- Carries the electronics of an indoor robot under its deck covers; 60 a year.
- Positions x/y in mm, from wheel axle and centreline.
- Posts Ø20 above and below, M8 screws through: −114/±88, 36/±88. They carry an arm that tips with 65 N m.
- Cable sleeves Ø31.6: −150/96, 84/±120.
- M4 screws from above: computer (1.3 kg) 76/±71, 148/±71; router −91/164, 11/164; stop switch −65/−188, −3/−188; camera 177/±18; fan −114/−160, −78/−160; cover blocks −133/±184.1, 45/±181.1.
- M3 from above: circuit board −209 and −135, each at y −97, −14, 69; resistor −199.9/−142.7, −160.2/−121.3.
- Covers' inside: x −224 to 224, y ±203; corners R64 at the rear, R70 at the front.
- A lidar looks out just below, so nothing may hang more than a few millimetres under the tray.

Nothing may hang below, so there is no room for nuts. Every unit is screwed into threads in the tray itself, and 5 mm mild steel gives an M4 more than one diameter of thread. The blank is laser cut, the small holes are drilled and tapped in a jig, and powder coat protects it. The threads are plugged for the coat, which would clog them. A 22 mm circle round each post hole is masked on both faces, since coat creeps under a clamped post and slackens its screw.

The arm's 65 N m passes through the posts, which clamp the tray between them. The tray only has to bear that squeeze and the units' weight. The four post holes are 9 mm for M8.

The outline runs from x −223 to 223 and to y ±202, about 1 mm inside the covers, so it uses all the floor there is. The three cable ways are 32 mm holes for the sleeves.

The model, in build123d:

```python
"""Deck tray."""

import math
from dataclasses import dataclass
from build123d import *

WAIST_X = -39
WALL = 3
DECK_PLAN = (-228, 228, 207, 68, 74)
DECK_LOW = 230
DECK_DRAFT = 2.5
DECK_SCREWS_X, DECK_SCREW_Z = (-133, 45), 241
STOP_X = -34
TRAY_T = 5
TRAY_TOP = DECK_LOW + TRAY_T
POSTS = [(WAIST_X + x, y) for x in (-75, 75) for y in (-88, 88)]
DECK_CAMERA_X = 192
COMPUTER_X = 112
COMPUTER_SCREWS = [(x, y) for x in (-36, 36) for y in (-71, 71)]
ROUTER_AT = (-40, 164)
ROUTER_SCREWS = [(-51, 0), (51, 0)]
POWER_BOARD_AT = (-172, -14)
POWER_BOARD_HOLES = [(x, y) for x in (-37, 37) for y in (-83, 0, 83)]
RESISTOR_AT = (-180, -132)
RESISTOR_SCREWS = [(-19.85, -10.7), (19.85, 10.7)]
FAN_AT = (-96, -175, 326)
REAR_WAY, LEFT_WAY, RIGHT_WAY, WAY_D = (-150, 96), (84, 120), (84, -120), 32  # cable holes
WAYS = [REAR_WAY, LEFT_WAY, RIGHT_WAY]
Z = Vector(0, 0, 1)
PITCH = {2: 0.4, 2.5: 0.45, 3: 0.5, 4: 0.7, 5: 0.8, 6: 1, 8: 1.25}
CLEAR = {2: 2.4, 2.5: 2.9, 3: 3.4, 4: 4.5, 5: 5.5, 6: 6.6, 8: 9}


@dataclass
class Drilling:
    """A drilled hole; depth is that of the full diameter."""

    at: Vector
    along: Vector
    d: float
    depth: float
    thread: float = 0
    thread_depth: float = 0
    sink: float = 0
    reamed: bool = False
    fine_pitch: float = 0


def tapped(spots, along, thread, depth):
    return [Drilling(Vector(p), along, thread - PITCH[thread], depth + 3 * PITCH[thread], thread, depth) for p in spots]


def drills(holes):
    """What the drills, taps and countersinks take away."""
    cutters = []
    for h in holes:
        r, mouth = h.d / 2, (h.thread or h.d) / 2
        side = [(h.sink / 2 + 2, -2), (r, h.sink / 2 - r)] if h.sink else [(mouth, -0.5)]
        side += [(mouth, h.thread_depth), (r, h.thread_depth)] if h.thread else []
        section = [(0, side[0][1]), *side, (r, h.depth), (0, h.depth + 0.6 * r)]
        cutter = Solid.revolve(Face(Wire.make_polygon([(a, 0, b) for a, b in section])), 360, Axis.Z)
        cutters.append(cutter.moved(Plane(h.at, z_dir=h.along).location))
    return cutters


def slope(angle):
    return math.tan(math.radians(angle))


def level(spots, z, origin=(0, 0)):
    return [Vector(origin[0] + x, origin[1] + y, z) for x, y in spots]


def polygon(points, plane=Plane.XY):
    """A face through corners (x, y) or (x, y, radius)."""
    face = Face(Wire.make_polygon([p[:2] for p in points]))
    for p in points:
        if len(p) > 2:
            face = face.fillet_2d(p[2], [face.vertices().sort_by_distance((*p[:2], 0))[0]])
    return (face if face.normal_at().Z > 0 else -face).moved(plane.location)


def outline(plan, z, inset=0):
    """The plan of one of the base's bodies at height z."""
    rear, front, half, rear_r, front_r = plan[0] + inset, *(v - inset for v in plan[1:])
    return polygon([(rear, -half, rear_r), (front, -half, front_r), (front, half, front_r), (rear, half, rear_r)], Plane.XY.offset(z))


def plate(face, thickness, holes=()):
    with BuildPart() as piece:
        extrude(face, thickness)
        if holes:
            add(drills(holes), mode=Mode.SUBTRACT)
    return piece.part


def deck_lean(z):
    """How far the deck's walls have leaned in at height z."""
    return (z - DECK_LOW + 10) * slope(DECK_DRAFT)


UPRIGHT_SCREWS = [(-15, -18), (-15, 18)]
STOP_SCREWS = [(STOP_X - 31, -188), (STOP_X + 31, -188)]
BLOCK_SCREW = -19


def facing(x, y, z=0):
    """A place on either flank whose x looks outward."""
    return Location((x, y, z), (0, 0, math.copysign(90, y)))


COVER_BLOCKS = [facing(x, side * (DECK_PLAN[2] - deck_lean(DECK_SCREW_Z) - WALL * (1 + (x > 0))), DECK_SCREW_Z) for x in DECK_SCREWS_X for side in (-1, 1)]
DECK_BRACKET = Location((DECK_CAMERA_X, 0, TRAY_TOP))
FAN_BRACKET = facing(*FAN_AT[:2], TRAY_TOP)


def under(places, spots, z):
    """The spots of each place, at height z."""
    return [Vector(*tuple((at * Location(p)).position)[:2], z) for at in places for p in spots]


def pierced(face, holes):
    """A plate's face with round holes (x, y, diameter)."""
    return face.make_holes([Wire.make_circle(d / 2, Plane((x, y, face.center().Z))) for x, y, d in holes])


def deck_tray_drawing():
    m4 = level(COMPUTER_SCREWS, 0, (COMPUTER_X, 0)) + level(ROUTER_SCREWS, 0, ROUTER_AT) + level(STOP_SCREWS, 0)
    m4 += under([DECK_BRACKET, FAN_BRACKET], UPRIGHT_SCREWS, 0) + under(COVER_BLOCKS, [(BLOCK_SCREW, 0)], 0)
    face = pierced(outline(DECK_PLAN, 0, 5), [(*p, CLEAR[8]) for p in POSTS] + [(*p, WAY_D) for p in WAYS])
    return face, TRAY_T, tapped(m4, Z, 4, TRAY_T + 1.5) + tapped(level(POWER_BOARD_HOLES, 0, POWER_BOARD_AT) + level(RESISTOR_SCREWS, 0, RESISTOR_AT), Z, 3, TRAY_T + 1.5)


result = plate(*deck_tray_drawing())
```
